- Supports the tails of seventeen sprung steel keys on a thumb piano.
- Datum: the soundboard's face, a flat of lacquered mahogany with bare wood where parts are glued.
- Keys are 3.8 mm wide on 5.75 mm centres; the outermost edges lie 47.9 mm either side of the middle.
- They must bear on one line 8 mm above the face. An error in this height changes every key's spring force.
- Each key presses down with 26 N, 435 N in all, permanently. Tails meet the support at a few degrees and slide across it when tuned.
- A steel foot, 1.5 mm high and 100 mm long, centred on the keys, lies on the face and ends 5 mm ahead of the bearing line. Behind the line, 19 mm of flat face is free.
- The assembler should find the position without measuring.
- Needed: 30,000 a year.

Steel keys slide on this part under load, so it is a hard wood, maple. A round crown of 5 mm radius gives each key a single line of contact at any small angle, with no corner to dig into.

The strip is 10 mm wide. Half of that is exactly the distance from bearing line to steel foot, so pushing the strip against the foot places it fore and aft. Sideways the eye centres it, with 1 mm of foot showing at each end; even flush with one end of the foot, it still covers the outermost keys, by 0.1 mm. Its base spreads the load to 435 / (98 x 10) = 0.44 MPa, little for the mahogany below.

A length of 98 mm covers the outermost keys with about 1 mm to spare at each end. The section is constant, so the strip is crosscut from a long moulding, and one cutter setting holds the 8 mm height for the whole batch. It stays bare underneath and is glued down; the keys press the joint together.

The part in OpenSCAD (millimetres):

```openscad
// Backstop.

$fn = 96;

STRIP_W = 10;
BACKSTOP_L = 98;
BACKSTOP_H = 8;
length = BACKSTOP_L;
height = BACKSTOP_H;

module profile() {
    r = STRIP_W / 2;
    polygon(concat(
        [[-r, 0], [r, 0]],
        [for (i = [0 : $fn / 2])
            let (a = i * 360 / $fn)
            [r * cos(a), height - r + r * sin(a)]]
    ));
}

rotate([90, 0, 90])
    linear_extrude(height = length, center = true)
        profile();
```
